Seal the joint between a servo motor's housing and the connector base on top of it, against coolant splash to IP65. Positions are from the joint's centre.

- Both faces are flat. The base's foot is 35.8 mm square, with a window 13.5 mm wide and 28.5 mm long, its length along the shaft.
- Four M3 screws clamp the joint, 10 mm apart along the shaft and 21 mm across. Each passes through a brass spacer, 4.5 mm outside and 1.5 mm high, which sets the gap and must stay in place during assembly.
- An earth lug and a set screw lie in the window and stay clear. A lined lead opening reaches from 9.4 to 15.2 mm behind the centre; the seal may lap over its rear edge.
- The screws have to close the joint fully onto the spacers.
- Oil and coolant outside, about 95 °C.
- 20,000 a year.

Nitrile resists oil and coolant, and a flat shape is die cut from sheet. A 2 mm sheet in a 1.5 mm gap is squeezed by 25 %.

The force to close the joint grows with the rubber's area. A gasket covering the whole foot would have about 825 mm². I keep a rim 3.5 mm wide round a 36 mm square and add a tab 7.5 mm wide at each screw, about 600 mm² in all. That makes it easier for four M3 screws to bring the base down onto its spacers.

The tabs grow inward from the rim, so the gasket stays one piece. Their 4.4 mm holes are 0.1 mm smaller than the spacers and grip them, so gasket and spacers go on together. The screws lie inside the rim, so their holes need no seal of their own. Rounded inner corners keep the rubber from tearing.

The part in CadQuery (millimetres):

```python
"""Base gasket."""

import cadquery as cq

BASE_R = 3.5
BASE_SCREWS = (10, 21)
BASE_GASKET_W = 36
BASE_GASKET_T = 2
GASKET_HOLE = 4.4
GASKET_RIM, GASKET_TAB = 3.5, 7.5  # the base's gasket is a narrow rim with a tab for each spacer, so that the screws can close it


def corners_of(x, y):
    return [(x / 2, y / 2), (-x / 2, y / 2), (-x / 2, -y / 2), (x / 2, -y / 2)]


def prism(corners, height):
    """A prism through corners (u, v, radius)."""
    body = cq.Workplane("XY").polyline([(u, v) for u, v, _ in corners]).close().extrude(height)
    for u, v, radius in corners:
        body = body.edges(cq.selectors.NearestToPointSelector((u, v, height / 2))).fillet(radius)
    return body


def gasket_window():
    """The inside of the base gasket's rim, round its four tabs."""
    rim, half = BASE_GASKET_W / 2 - GASKET_RIM, GASKET_TAB / 2
    x, tip = BASE_SCREWS[0] / 2, BASE_SCREWS[1] / 2 - half
    quarter = [(rim, rim, 1.5), (x + half, rim, 1), (x + half, tip, 3.5), (x - half, tip, 3.5), (x - half, rim, 1)]
    return [(sx * u, sy * v, r) for sx, sy in corners_of(2, 2) for u, v, r in quarter[::round(sx * sy)]]


BASE_GASKET_WINDOW = gasket_window()

gasket = (
    cq.Workplane("XY")
    .box(BASE_GASKET_W, BASE_GASKET_W, BASE_GASKET_T, centered=(True, True, False))
    .edges("|Z")
    .fillet(BASE_R)
    .faces(">Z")
    .workplane()
    .pushPoints(corners_of(*BASE_SCREWS))
    .hole(GASKET_HOLE)
    .cut(prism(BASE_GASKET_WINDOW, BASE_GASKET_T))
)

result = gasket
```
